By hand alone, with 2 N m, this knob clamps a centrifuge's rotor onto its spindle. Measured from the top of the rotor's grip, a ring with a 16.5 mm bore and 40 mm outside diameter, the stainless spindle's end lies 25.5 mm down and has an M8 thread 13.5 mm deep; glass lies 34 mm above. A rotor that hasn't dropped over its drive pin stands 11.4 mm too high, and the user must then notice. It spins at 2,000 rpm in solvent vapour and is undone at every cleaning; 300 a year.

The length of the thread does the safety work. It ends 36.5 mm below the grip's top, so it enters the spindle by 11 mm when the rotor is seated. With the rotor 11.4 mm too high it stops 0.4 mm short and turns freely.

I turn the knob from 6061 aluminium and hard anodise it, since the thread runs in stainless steel and is used often. A 15.5 mm shank, 22 mm long, guides it down the grip's bore; a 24 mm neck presses on the grip.

The neck rubs on the grip at a mean radius of 10.1 mm, much further out than an M8 screw's head, and takes most of the torque. At a friction of 0.15 the thread's pitch, the thread's friction and the neck's take 0.20, 0.62 and 1.52 N mm for each newton of clamping force, 2.34 together. So 2 N m clamps with about 2,000 / 2.34 = 855 N. The weakest section is the thread's 6.2 mm relief: 855 / 30.2 = 28.3 MPa.

The head is 36 mm across and the knob stands 15 mm high, 19 mm below the glass. At its rim 2 N m means 111 N. On a plain rim, a thumb and fingers that press with 100 N from each side, at a friction of 0.3 in wet gloves, reach only 0.3 x 200 x 0.018 = 1.1 N m, which misses the 2 N m by almost half. So a 20 mm cutter mills six evenly spaced flutes into the rim, 10 mm wide and 2 mm deep, for the fingers to push against. Their edges are blunted before anodising, to spare the gloves. Midway between its floor and its edge, a flute's wall slopes 23 degrees to the rim, and friction adds 17: 200 x tan 40° x 0.0165 = 2.8 N m. That counts on fingertips that settle into the flutes, so the hold still needs a trial with wet gloves.

CAD program (build123d, mm):

```python
"""Rotor knob."""

from build123d import *

BASE = (Align.CENTER, Align.CENTER, Align.MIN)
CUT = Mode.SUBTRACT
WELL = 140
AIR_GAP = 0.8
CARRIER_L = 18.5
MAGNET_PROUD = 1.5
CARRIER_GAP = AIR_GAP + MAGNET_PROUD
HUB_Z = WELL + CARRIER_GAP + CARRIER_L
SEAT = 202
PIN_D = 5
PIN_Z = 9
DISH = 32
GRIP_H = 25
KNOB_D = 36
KNOB_NECK = 24
KNOB_H = 15
KNOB_GRIP = 12
KNOB_SHANK = (15.5, 22)
KNOB_THREAD = 8
KNOB_BITE = PIN_Z + PIN_D / 2 - 0.5  # the thread doesn't reach the spindle while the rotor stands on its pin


def section(corners, plane=Plane.XZ):
    """A closed sketch; a third number rounds that corner."""
    with BuildSketch(plane) as sketch:
        Polygon(*[c[:2] for c in corners], align=None)
        for c in corners:
            if len(c) == 3:
                fillet(sketch.vertices().sort_by_distance((c[0], c[1], 0))[0], c[2])
    return sketch.sketch


def rod(d, z0, z1, mode=Mode.ADD):
    with Locations((0, 0, z0)):
        Cylinder(d / 2, z1 - z0, align=BASE, mode=mode)


def tube(outer, inner, z0, z1):
    with BuildPart() as part:
        rod(outer, z0, z1)
        rod(inner, z0, z1, CUT)
    return part.part


COLLAR, STUB_TOP = SEAT - HUB_Z, SEAT - HUB_Z + DISH - 0.5
KNOB_STUD = COLLAR + DISH + GRIP_H - STUB_TOP + KNOB_BITE
KNOB_LINE = [(KNOB_THREAD / 2 - 1, -KNOB_STUD), (KNOB_THREAD / 2, 1 - KNOB_STUD), (KNOB_THREAD / 2, -KNOB_SHANK[1]), (KNOB_SHANK[0] / 2 - 1, -KNOB_SHANK[1]),
             (KNOB_SHANK[0] / 2, 1 - KNOB_SHANK[1]), (KNOB_SHANK[0] / 2, 0), (KNOB_NECK / 2, 0), (KNOB_NECK / 2, KNOB_H - KNOB_GRIP),
             (KNOB_D / 2 - 1, KNOB_H - KNOB_GRIP), (KNOB_D / 2, KNOB_H - KNOB_GRIP + 1), (KNOB_D / 2, KNOB_H - 1), (KNOB_D / 2 - 1, KNOB_H)]
KNOB_RELIEF = (6.2, 2.5)  # diameter, width
FLUTES, FLUTE_D, FLUTE_DEEP = 6, 20, 2  # count, cutter, depth: 10 wide at the rim, with blunted edges, for wet fingers to push against

with BuildPart() as part:
    revolve(section([(0, -KNOB_STUD), *KNOB_LINE, (0, KNOB_H)]), Axis.Z)
    add(tube(KNOB_THREAD + 1, KNOB_RELIEF[0], -KNOB_SHANK[1] - KNOB_RELIEF[1], -KNOB_SHANK[1]), mode=CUT)
    with PolarLocations(KNOB_D / 2 - FLUTE_DEEP + FLUTE_D / 2, FLUTES):
        rod(FLUTE_D, KNOB_H - KNOB_GRIP, KNOB_H, CUT)

result = part.part
```
